A robot's leaning head is held between two uprights, and this part joins it to the left one. Positions are x behind the wheel axle and z above the floor. The upright's inner face takes M5 screws at x 15 and 55, at z 1,028 and 1,062. Bolted to the part are a cross member, by M4 at (62, 1,102) and (117, 1,180), and the head's 3 mm rear shell, by M4 square to its surface, which leans back 30 degrees, at (112, 1,080) and (137, 1,124), 16 mm inboard of the upright's face. Two plastic bosses of the outer cover, which creeps upward when warm, are screwed on at (70, 1,176) and (151, 1,168), and a cable grommet for a 25 mm hole sits at (93, 1,138). The head's front face leans 35.5 degrees through (−19, 1,068). Hands push the top, at z 1,249, with 70 N; 200 a year.

Every interface but one lies in a single upright plane, so a flat plate does nearly all the work. It is 4 mm S235, laser-cut, tapped and zinc-plated, and lies on the upright's inner face.

The exception is the rear shell, whose screws stand square to a leaning surface. One lip, 24 mm wide and 75 mm long, is bent inward parallel to that surface, 3 mm beneath it, and holds both threads. A separate angle would need screws of its own.

The thickness is set by the threads: M4 gets more than five turns in 4 mm. Strength is ample, since half of a 70 N push about 200 mm above the four M5 screws is only 7 N m.

Along the head's face the edge stays 4 mm inside the surface, 1 mm clear of a 3 mm shell. The cover's bosses get upright slots, 4.2 mm wide with 3.5 mm of travel, so that the plastic can grow without bowing.

The part in CadQuery (millimetres):

```python
"""Left cheek."""

import math
import cadquery as cq

SIDES = (-1, 1)  # left, right
CLEAR = {3: 3.4, 4: 4.5, 5: 5.5, 6: 6.6, 8: 8.4, 10: 10.5}  # clearance holes
WALL = 3  # all formed ABS covers
FRONT_X, REAR_X = -19, 91
KNEE_Z = 1068
LEAN = 35.5
NAPE_Z = 1044
NAPE_LEAN = 30
INNER_Y = 197
CHIN_Z = 1005
GROMMET_HOLE = 25
CORE_X = 35
CORE_CELL = 20
CORE_FACE = INNER_Y + WALL
GROWTH = 3.5
BOSS_OFF = 7
BOSS_CLEAR = 4.2
BOSS_BROW, BOSS_NAPE = 140, 138
CHEEK_BOLTS = [(CORE_X + s * CORE_CELL, z) for z in (1028, 1062) for s in SIDES]
CHEEK_T, CHEEK_LIP, LIP_SPAN, LIP_SCREWS, LIP_SCREW = 4, 24, (30, 105), (42, 93), 16
BAR_BACK = 30
BAR_SPAN = (45, 205)
BAR_BOLTS = (75, 170)
BAR_BOLT_DEEP = 16
EYE_U = 122
EYE_DEPTH = 50


def sin(angle):
    return math.sin(math.radians(angle))


def cos(angle):
    return math.cos(math.radians(angle))


HEAD = cq.Plane((FRONT_X, 0, KNEE_Z), (sin(LEAN), 0, cos(LEAN)), (-cos(LEAN), 0, sin(LEAN)))
NAPE = cq.Plane((REAR_X, 0, NAPE_Z), (sin(NAPE_LEAN), 0, cos(NAPE_LEAN)), (cos(NAPE_LEAN), 0, -sin(NAPE_LEAN)))


def side_view(plane, x, z):
    point = plane.toWorldCoords((x, 0, z))
    return point.x, point.z


HEAD_WALL_BOSSES = [side_view(plane, along, -WALL - BOSS_OFF) for plane, along in ((HEAD, BOSS_BROW), (NAPE, BOSS_NAPE))]
BAR_SCREWS = [side_view(HEAD, u, -BAR_BACK - BAR_BOLT_DEEP) for u in BAR_BOLTS]
CHEEK_EYE = side_view(HEAD, EYE_U, -EYE_DEPTH)

web, lip, rim = -WALL - 2 * CHEEK_T - 2, LIP_SPAN[1] + 8, -WALL - 1
floor = CHIN_Z - web
front = CORE_X - 1.5 * CORE_CELL - 2
outline = [
    (front, floor),
    (REAR_X + web, floor),
    side_view(NAPE, 10, web),
    side_view(NAPE, lip, web),
    side_view(NAPE, lip + 8, rim),
    side_view(NAPE, BOSS_NAPE + 17, rim),
    side_view(HEAD, BAR_SPAN[1], rim),
    side_view(HEAD, 33, rim),
]
cheek = (
    cq.Workplane("XZ", origin=(0, -CORE_FACE, 0))
    .polyline(outline)
    .close()
    .extrude(-CHEEK_T)
    .edges("|Y")
    .fillet(5)
)
for points, d in (([CHEEK_EYE], GROMMET_HOLE), (CHEEK_BOLTS, CLEAR[5]), (BAR_SCREWS, 4)):
    cheek = cheek.union(cq.Workplane()) if False else cheek.cut(
        cq.Workplane("XZ", origin=(0, -CORE_FACE, 0)).pushPoints(points).circle(d / 2).extrude(-CHEEK_T)
    )
cheek = cheek.cut(
    cq.Workplane("XZ", origin=(0, -CORE_FACE, 0))
    .pushPoints(HEAD_WALL_BOSSES)
    .slot2D(GROWTH + BOSS_CLEAR, BOSS_CLEAR, 90)
    .extrude(-CHEEK_T)
)

# the lip for the head's back
corner = NAPE.toWorldCoords((sum(LIP_SPAN) / 2, CORE_FACE, -WALL))
flange = (
    cq.Workplane(cq.Plane(corner, NAPE.zDir, NAPE.xDir))
    .moveTo(-2 * CHEEK_T - 3, 0)
    .lineTo(-2 * CHEEK_T, 0)
    .tangentArcPoint((0, 2 * CHEEK_T), relative=False)
    .lineTo(0, CHEEK_LIP)
    .lineTo(-CHEEK_T, CHEEK_LIP)
    .lineTo(-CHEEK_T, 2 * CHEEK_T)
    .tangentArcPoint((-2 * CHEEK_T, CHEEK_T), relative=False)
    .lineTo(-2 * CHEEK_T - 3, CHEEK_T)
    .close()
    .extrude((LIP_SPAN[1] - LIP_SPAN[0]) / 2, both=True)
)
back_screws = (
    cq.Workplane(NAPE)
    .pushPoints([(u, CORE_FACE - LIP_SCREW) for u in LIP_SCREWS])
    .circle(2)
    .extrude(WALL + CHEEK_T, both=True)
)

result = cheek.union(flange).cut(back_screws)
```
